If the electronics of a 689 bar pump fail, this pin must break and let the ball screw spin free of its worm wheel before the liquid reaches 1,000 bar. It passes through a 5 mm cross hole in the screw's 17 mm end and through the wheel's hub, which is 30 mm outside with a 5 mm hole in line, and it carries an estimated 27 N m at 689 bar, so 1,000 bar corresponds to 27 × 1,000 / 689 = 39 N m. It turns with the screw in an oily gear case, must not work its way out, and is replaced at service; the pumps take 400 a year.

The breaking torque must lie between 27 and 39 N m, and 33 N m is the aim, about 1.2 times the working torque. A plain 4.9 mm pin of the same brass would hold to about 77 N m, so two necks set the limit instead.

Each neck is 3.2 mm in diameter, at the bottom of a round groove 1 mm wide. They lie 16.25 mm apart, where the pin's flanks leave the shaft, so the shear falls on them. At 33 N m each takes 33 / 0.01625 = 2.0 kN on 8.0 mm², or 250 MPa. That is the estimated shear strength of half-hard C360, and it has to be tested on the actual bar.

In use the key works at more than 80% of its breaking load, which is why it is renewed at service. It is turned from bar in one piece. A 7.5 mm head rests against one side of the hub, and a groove for a clip just beyond the other side keeps the pin in.

The model, in build123d:

```python
"""Shear key."""

import math
from build123d import *

BOTH = (1, -1)
SHAFT_D = 17
HUB_D = 30
KEY_D = 5
KEY_NECK, KEY_HEAD, KEY_END, CLIP_GROOVE = (3.2, 1), (7.5, 2), 18, (4, 0.8)  # in half-hard bar the round necks shear at 120% of the rating: 33 N m, 827 bar


def outline(points, plane=Plane.XZ):
    """A closed sketch; a third number rounds that corner."""
    with BuildSketch() as sketch:
        Polygon(*[p[:2] for p in points], align=None)
        for x, y, radius in [p for p in points if len(p) == 3]:
            fillet(sketch.vertices().sort_by_distance((x, y, 0))[0], radius)
    return plane * sketch.sketch


def solid_section(profile, bore=0):
    """The half section inside a turned outline of (radius, z)."""
    return outline([(bore / 2, profile[0][1]), *profile, (bore / 2, profile[-1][1])])


def groove(radius, size, z):
    return [(radius, z), (size[0] / 2, z), (size[0] / 2, z + size[1]), (radius, z + size[1])]


KEY_R, KEY_SPAN = KEY_D / 2 - 0.05, math.sqrt(SHAFT_D ** 2 - KEY_D ** 2)  # the necks lie where the key's flanks leave the shaft
SHEAR_KEY = [(KEY_HEAD[0] / 2, -HUB_D / 2 - KEY_HEAD[1]), (KEY_HEAD[0] / 2, -HUB_D / 2), (KEY_R, -HUB_D / 2),
             *groove(KEY_R, CLIP_GROOVE, HUB_D / 2 + 0.1), (KEY_R, KEY_END - 0.4), (KEY_R - 0.4, KEY_END)]

neck, width = KEY_NECK
with BuildPart() as key:
    revolve(solid_section(SHEAR_KEY))
    with BuildSketch(Plane.XZ), Locations(*[(neck / 2 + width, s * KEY_SPAN / 2) for s in BOTH]):
        SlotOverall(2 * width, width)
    revolve(mode=Mode.SUBTRACT)

result = key.part
```
